A solar toy tank walks on two rigid feet that look like tracks, and this is the right-hand one. Two level pins, 20 mm apart, carry it round a circle of 5 mm radius without turning it. Each pin has a 3.8 mm shank, 5.4 mm long, between a 5.8 mm collar on the robot's side and spring barbs 4.6 mm across, which must pass through by hand. The sole lies 13 mm below the pins. The robot's weight comes down about 5 to 15 mm behind the front pin as the pins go round, and a finger on the robot can put 15 N on one pin. It works on smooth tables and dry ground; 100,000 are needed a year, as light as is sensible.

The sole must reach past the weight at both ends of the stroke, so it is flat from under the front pin to 30 mm behind it. The rest is a parallelogram about 45 mm long and 16.5 mm high, with 48 small treads round the edge for looks and grip.

To save weight it is an open ring. A 1.3 mm web lies in the middle plane, with 1.15 mm rims along the outer edge and round the opening. The web also suits the mould, since both faces are drawn sideways from it with no slides. The walls and rims have one degree of draft. The treads, bores, lands and tab have none, but are short enough to leave a polished mould without it.

The pivots are 4 mm bores, 0.2 mm clear of the shanks. A low land round each runs on the pin's collar, making 5.1 mm in all and leaving 0.3 mm of side play. At 15 N the bore sees only 15 / (3.8 x 5.1) = 0.8 MPa, so injection moulded ABS is enough.

The part in CadQuery (millimetres):

```python
"""Right track."""

import math
import cadquery as cq

FLOAT = 0.15  # end float at each face
LEAD_IN = 0.3
DRAFT = 1
AXLE_Z = 13
CRANK_SPAN = 20
LAND_D = 5.6
PIVOT_D, SHANK_L = 4, 5.4
TRACK_W, TRACK_WEB, TRACK_RIM = 4.8, 1.3, 1.15
TRACK_NOSE_X, TRACK_TAIL_X, TRACK_END_R, TRACK_BEND_R, TRACK_SLOPE = -7.9, 30.3, 3, 3.5, 51
TREAD_COUNT, TREAD_H, TREAD_TOP, TREAD_ROOT, TREAD_L, TREAD_PHASE = 48, 0.5, 1.2, 1.6, 4.3, 0.7
OPENING_NOSE, OPENING_TAIL, OPENING_END_R, OPENING_BEND_R = (-1.8, -5), (25.7, -7.6), 1.5, 2
TRACK_BOSS_D, STUD_D, STUD_H = 6.2, 2, 1.6
TAB_SIZE, TAB_AT, TAB_H = (3.4, 3.2), (-6.3, 0.8), 0.5
BADGE_SIZE, BADGE_X, BADGE_BEVEL, BADGE_STEM, BADGE_H = (4.4, 2.6), 10.2, 0.6, (3, 1.1), 1.2


def tan(angle):
    return math.tan(math.radians(angle))


def level(z):
    return cq.Workplane("XY", origin=(0, 0, z))


def track_edges(nose, tail, end_r, bend_r, grow=0):
    """The edges of a track outline, clockwise from the top of its front end."""
    r, bend, lean = end_r + grow, bend_r + grow, 1 / tan(TRACK_SLOPE)
    top, bottom = nose[1] + r, tail[1] - r
    # From an end's centre to the centre of the bend on the same level
    inset = (top - bottom) * lean - r / tan(TRACK_SLOPE / 2) + bend * tan(TRACK_SLOPE / 2)
    side = 90 - TRACK_SLOPE
    turns = [
        ((tail[0] - inset, top - bend), bend, 90, side),
        (tail, r, side, -90),
        ((nose[0] + inset, bottom + bend), bend, -90, side - 180),
        (nose, r, side - 180, -270),
    ]
    edges, last = [], cq.Vector(nose[0], top, 0)
    for (x, y), radius, start, end in turns:
        a, b, c = (
            cq.Vector(x + radius * math.cos(math.radians(t)), y + radius * math.sin(math.radians(t)), 0)
            for t in (start, (start + end) / 2, end)
        )
        edges += [cq.Edge.makeLine(last, a), cq.Edge.makeThreePointArc(a, b, c)]
        last = c
    return edges


def track_outline(nose, tail, end_r, bend_r, grow=0):
    """A parallelogram round the centres of its high front end and its low rear end."""
    return cq.Sketch().face(cq.Wire.assembleEdges(track_edges(nose, tail, end_r, bend_r, grow)))


def tread_places(edges):
    """Evenly spaced places along the rim, with y outward."""
    pitch = sum(edge.Length() for edge in edges) / TREAD_COUNT
    places, along = [], TREAD_PHASE
    for edge in edges:
        length = edge.Length()
        while along < length:
            spot, way = edge.positionAt(along / length), edge.tangentAt(along / length)
            places.append(cq.Location(spot, cq.Vector(0, 0, 1), math.degrees(math.atan2(way.y, way.x))))
            along += pitch
        along -= length
    return places


def make_left_track():
    nose, tail = (TRACK_NOSE_X, 0), (TRACK_TAIL_X, TREAD_H + TRACK_END_R - AXLE_Z)
    band = (nose, tail, TRACK_END_R, TRACK_BEND_R)
    opening = (OPENING_NOSE, OPENING_TAIL, OPENING_END_R, OPENING_BEND_R)
    pivots, floor, land = [(0, 0), (CRANK_SPAN, 0)], TRACK_WEB / 2, SHANK_L - 2 * FLOAT - TRACK_W

    # Band with its treads
    half = level(0).placeSketch(track_outline(*band)).extrude(TRACK_W / 2, taper=DRAFT)
    track = half.union(half.mirror("XY"))
    tread = (
        level(-TREAD_L / 2)
        .polyline([
            (-TREAD_ROOT / 2, -TREAD_H), (TREAD_ROOT / 2, -TREAD_H), (TREAD_ROOT / 2, 0),
            (TREAD_TOP / 2, TREAD_H), (-TREAD_TOP / 2, TREAD_H), (-TREAD_ROOT / 2, 0),
        ])
        .close()
        .extrude(TREAD_L)
        .val()
    )
    treads = [tread.moved(place) for place in tread_places(track_edges(*band))]
    track = track.union(cq.Workplane("XY").newObject(treads))

    # Opening, and the pockets that leave the rims, the web and the pivot bosses
    face, depth = level(-TRACK_W / 2), TRACK_W / 2 - floor
    window = face.placeSketch(track_outline(*opening)).extrude(TRACK_W / 2, taper=DRAFT)
    rim = level(-TRACK_W / 2).placeSketch(track_outline(*opening, grow=TRACK_RIM)).extrude(depth, taper=-DRAFT)
    bosses = level(-TRACK_W / 2).pushPoints(pivots).circle(TRACK_BOSS_D / 2).extrude(depth, taper=-DRAFT)
    pocket = (
        level(-TRACK_W / 2)
        .placeSketch(track_outline(*band, grow=-TRACK_RIM))
        .extrude(depth, taper=DRAFT)
        .cut(rim)
        .cut(bosses)
    )
    for core in (window, pocket):
        track = track.cut(core).cut(core.mirror("XY"))

    # Studs, tab and badge in the outer face
    studs = level(floor).pushPoints([nose, tail]).circle(STUD_D / 2).extrude(STUD_H, taper=DRAFT)
    tab = level(floor).pushPoints([TAB_AT]).rect(*TAB_SIZE).extrude(TAB_H)
    left, right = BADGE_X - BADGE_SIZE[0] / 2, BADGE_X + BADGE_SIZE[0] / 2
    side, stem = BADGE_SIZE[1] / 2, BADGE_STEM[1] / 2
    badge = (
        level(floor)
        .polyline([
            (left - BADGE_STEM[0], -stem), (left, -stem), (left, -side),
            (right - BADGE_BEVEL, -side), (right, -side + BADGE_BEVEL),
            (right, side - BADGE_BEVEL), (right - BADGE_BEVEL, side),
            (left, side), (left, stem), (left - BADGE_STEM[0], stem),
        ])
        .close()
        .extrude(BADGE_H, taper=DRAFT)
    )
    track = track.union(studs).union(tab).union(badge)

    # Pivots, with a land that runs on the pin's collar
    lands = level(-TRACK_W / 2 - land).pushPoints(pivots).circle(LAND_D / 2).extrude(land)
    bores = level(-SHANK_L).pushPoints(pivots).circle(PIVOT_D / 2).extrude(2 * SHANK_L)
    return (
        track.union(lands)
        .cut(bores)
        .faces("<Z")
        .edges(cq.selectors.RadiusNthSelector(0))
        .chamfer(LEAD_IN)
    )


part = make_left_track()

result = part.mirror("XY")
```
